Each lamp drum of a robot turns half a turn on two upright 8 mm pivots, and each pivot runs in an 8 x 22 x 7 mm ball bearing that must sit 35 to 42 mm off a deck. The deck has three M4 threads on a 23 mm radius. At the driven end a slip clutch, 20 mm across, fills the space from 1 to 29 mm off the deck; its clamp screw, 21 mm up, must be reached with a key. A 6 mm bolt on the drum circles at 22.5 mm radius, its tip 25 mm off the deck, and must be stopped at both ends of travel against 2 N m. The drum weighs 1.5 kg. Three drums a robot make 1,800 pieces a year.

One piece serves both ends of the drum, which brings the number up and keeps one spare part on the shelf. It is turned from 6061, with the holes drilled in a jig.

The body is 36 mm across, so the circling bolt clears it by 1.5 mm. A 24 mm bore gives the clutch 2 mm all round. At the top the bearing is pressed into a 21.99 mm seat against a 2.5 mm shoulder, open to 19.5 mm so that it touches only the outer ring. The 56 mm flange is 4 mm thick.

A 9 mm side hole admits the key. Two M5 threads, 29.5 mm up, take screws whose heads stop the bolt. It pushes square to the screw, 21.3 mm from the drum's axis, with 2 / 0.0213 = 94 N, which the 6 mm wall bears easily.

The model, in FreeCAD:

```python
"""Flap housing."""

import math
import FreeCAD as App
import Part
from FreeCAD import Vector

CLEAR = {3: 3.4, 4: 4.5, 5: 5.5, 6: 6.6, 8: 9}
BEARING_D = 22
BEARING_W = 7
BEARING_SHOULDER, BEARING_SEAT = 19.5, BEARING_D - 0.01  # the seat is M7
HOUSING_L, HOUSING_D, HOUSING_FLANGE_D, HOUSING_FLANGE, HOUSING_BORE, HOUSING_HOLES, HOUSING_SHOULDER = 42, 36, 56, 4, 24, 23, 2.5
STOP_SCREW_Z = 29.5
STOP_SCREW_ANGLE = 19


def at(bearing, radius=0, z=0):
    """A place round the housing's axis."""
    angle = math.radians(bearing)
    return Vector(radius * math.sin(angle), -radius * math.cos(angle), z)


def bore(d, depth, spot, direction):
    """A plain hole from a place."""
    return Part.makeCylinder(d / 2, depth, spot, direction)


SIDES = (1, -1)
HOUSING_SCREWS = [at(b, HOUSING_HOLES, HOUSING_FLANGE) for b in (0, 120, 240)]
STOP_SCREWS = [s * (90 - STOP_SCREW_ANGLE) for s in SIDES]

body, seat, floor = HOUSING_D / 2, BEARING_SEAT / 2, HOUSING_L - BEARING_W
points = [(HOUSING_BORE / 2, 0), (HOUSING_FLANGE_D / 2, 0), (HOUSING_FLANGE_D / 2, HOUSING_FLANGE), (body, HOUSING_FLANGE), (body, HOUSING_L - 0.5), (body - 0.5, HOUSING_L), (seat + 0.4, HOUSING_L),
          (seat, HOUSING_L - 0.4), (seat, floor), (BEARING_SHOULDER / 2, floor), (BEARING_SHOULDER / 2, floor - HOUSING_SHOULDER), (HOUSING_BORE / 2, floor - HOUSING_SHOULDER)]
profile = Part.Face(Part.makePolygon([Vector(r, 0, z) for r, z in points + points[:1]]))
housing = profile.revolve(Vector(0, 0, 0), Vector(0, 0, 1), 360)

holes = [bore(CLEAR[4], HOUSING_FLANGE, spot, Vector(0, 0, -1)) for spot in HOUSING_SCREWS]
holes.append(bore(9, body, Vector(0, body, 21), Vector(0, -1, 0)))  # the key reaches the clutch's upper hub here
holes += [bore(5, body - 9, at(b, body, STOP_SCREW_Z), at(b, -1)) for b in STOP_SCREWS]

result = housing.cut(holes)
Part.show(result)
```
